Design the cover over a table axis of a glue-dispensing robot. It keeps drips and fingers away from rail and belt while the table's saddle travels beneath and around it. Two go into each machine, so 600 a year; other stroke lengths exist.

Dimensions are from the axis centre line and up from the rail's seat.
- End plates stand 554 apart, ±63 wide and 25 high at the top. Their M3 screws enter the cover at ±58, height 20.
- The moving saddle is 21.5 high out to ±53.5. From there a strip 11.5 high runs out to ±67, where its risers go up to the table.
- Table underside: height 32.
- Fixed parts under the cover reach height 20.5.
- Nothing may support it between the ends.

The saddle needs the whole length free, so the cover must span 554 mm from end plate to end plate. A 6063-T6 extrusion gives that span a stiff section, and other strokes need only another saw cut.

The top is 2.5 mm thick with its underside at 22.3, which leaves 0.8 mm over the saddle. Along both edges the section thickens to 8.3 mm, which stiffens it and takes the M3 threads at ±58. From there skirts 2.5 mm thick drop to height 12.5, 1 mm above the saddle's strip, so a drip from the table has no straight way in.

Self-weight is the only steady load. At about 0.011 N/mm and a second moment of about 2,900 mm⁴, the middle sags 0.07 mm, well inside the 0.8 mm gap. The cover is 125 mm wide and 24.8 mm high at the top, just inside the end plates' outline. Two fine flutes mark the top.

The part in OpenSCAD (millimetres):

```openscad
// Y cover. x runs along the axis, from one end plate at x = 68 to the other at x = 622; y is from the centre line, z from the rail's seat.

$fn = 96;

Y_FRONT = 62;
Y_REAR = 628;
Y_HALF = 63;
Y_TOP = 25;
Y_END_T = 6;
Y_COVER_PORT = [58, 20];
Y_FLUTES = [-48, 48];
M3_COARSE = 0.5;
BOTH = [-1, 1];
eps = 0.01;

Y_START = Y_FRONT + Y_END_T;
Y_LENGTH = Y_REAR - Y_FRONT - 2 * Y_END_T;
Y_ENDS = [[Y_START, 1], [Y_START + Y_LENGTH, -1]];  // x, way into the cover

// An outline from its right half.
function symmetric(half) = concat(
    half,
    [for (i = [len(half) - 1 : -1 : 0]) [-half[i][0], half[i][1], half[i][2]]]
);

function xy(p) = [p[0], p[1]];
function unit(v) = v / norm(v);

// The arc that rounds a square corner p between its neighbours a and b.
function corner(a, p, b, r) =
    let (u = unit(a - p), v = unit(b - p), c = p + r * (u + v), n = ceil($fn / 4))
    [for (i = [0 : n]) c - r * (v * cos(90 * i / n) + u * sin(90 * i / n))];

// A polygon with square corners; a point's third number is the radius of that corner.
module outline(points) {
    n = len(points);
    polygon([
        for (i = [0 : n - 1])
            each corner(xy(points[(i + n - 1) % n]), xy(points[i]), xy(points[(i + 1) % n]), points[i][2])
    ]);
}

// A blind tapped hole that enters at the origin and runs along +z.
module tapped(m, pitch, depth) {
    r = m / 2;
    core = (m - pitch) / 2;
    past = 3 * pitch;
    tip = depth + past + 0.6 * core;
    rotate_extrude()
        polygon([
            [0, -eps], [r, -eps], [r, depth],
            [core, depth], [core, depth + past], [0, tip]
        ]);
}

module y_cover_section() {
    edge = Y_HALF - 0.5;
    top = Y_TOP - 0.2;
    difference() {
        outline(symmetric([
            [edge, top, 5],
            [edge, 12.5, 0.5],
            [edge - 2.5, 12.5, 0.5],
            [edge - 2.5, 16.5, 0.5],
            [54.5, 16.5, 2],
            [54.5, 22.3, 1]
        ]));
        for (y = Y_FLUTES)
            polygon([
                [y - 1, top], [y, top - 0.4], [y + 1, top],
                [y + 1, top + eps], [y - 1, top + eps]
            ]);
    }
}

difference() {
    translate([Y_START, 0, 0])
        rotate([90, 0, 90])
            linear_extrude(Y_LENGTH)
                y_cover_section();
    for (end = Y_ENDS, s = BOTH)
        translate([end[0], s * Y_COVER_PORT[0], Y_COVER_PORT[1]])
            rotate([0, 90 * end[1], 0])
                tapped(3, M3_COARSE, 8);
}
```
